Suspension arms on an outdoor robot swing on this inner sleeve, which an M10 bolt clamps between two steel plates 105.3 mm apart with 12 kN. Round it run two flanged plastic bushes, pressed into an 18 mm bore from both ends; they will be bored to suit, are 21 mm long each and measure 104.8 mm over their flanges. The arm must swing freely after the bolt is tight. The worst side load is 2.4 kN, shared by both bushes, with small swings in water and grit and no greasing. Each robot has six, so 360 are needed a year.

The bushes run on the outside of this piece, so it must be smooth and stay free of rust without grease. Bright-drawn 303 stainless bar has that surface as bought. I leave the outside as drawn at 14.287 mm and only face the ends and drill the bore.

That diameter leaves the bushes a wall of nearly 2 mm inside the 18 mm bore. The load on them is 2,400 / (2 × 14.3 × 21) = 4 MPa, which is light for plastic.

The length is 105 mm. It is 0.2 mm more than the bushes measure over their flanges, so the bolt clamps the collar and not the bushes. The plates close up by 0.3 mm.

The bore is 10.2 mm. It is drilled from both ends, since one drill would wander over ten diameters. The remaining ring has 79 mm², so the 12 kN clamp puts 153 MPa on it.

The part in build123d (millimetres):

```python
"""Pivot collar."""

from build123d import *

PIVOT_L = 105
PIVOT_COLLAR_D = 14.287


def chamfered(profile):
    """A profile in which a point's third number is the chamfer at that corner."""
    points = []
    for before, point, after in zip([profile[-1], *profile], profile, [*profile[1:], profile[0]]):
        here = Vector(point[:2])
        points += [tuple(here + (Vector(p[:2]) - here).normalized() * point[2])[:2] for p in (before, after)] if len(point) > 2 else [point]
    return points


def turned(profile, mode=Mode.ADD, plane=Plane.XZ):
    """Revolves a profile of (radius, z) about z."""
    with BuildSketch(plane) as section:
        Polygon(chamfered(profile), align=None)
    revolve(section.sketch, Axis.Z, mode=mode)


PIVOT_COLLAR = [(5.1, 0), (PIVOT_COLLAR_D / 2, 0, 0.3), (PIVOT_COLLAR_D / 2, PIVOT_L, 0.3), (5.1, PIVOT_L)]

with BuildPart() as part:
    turned(PIVOT_COLLAR)

result = part.part
```
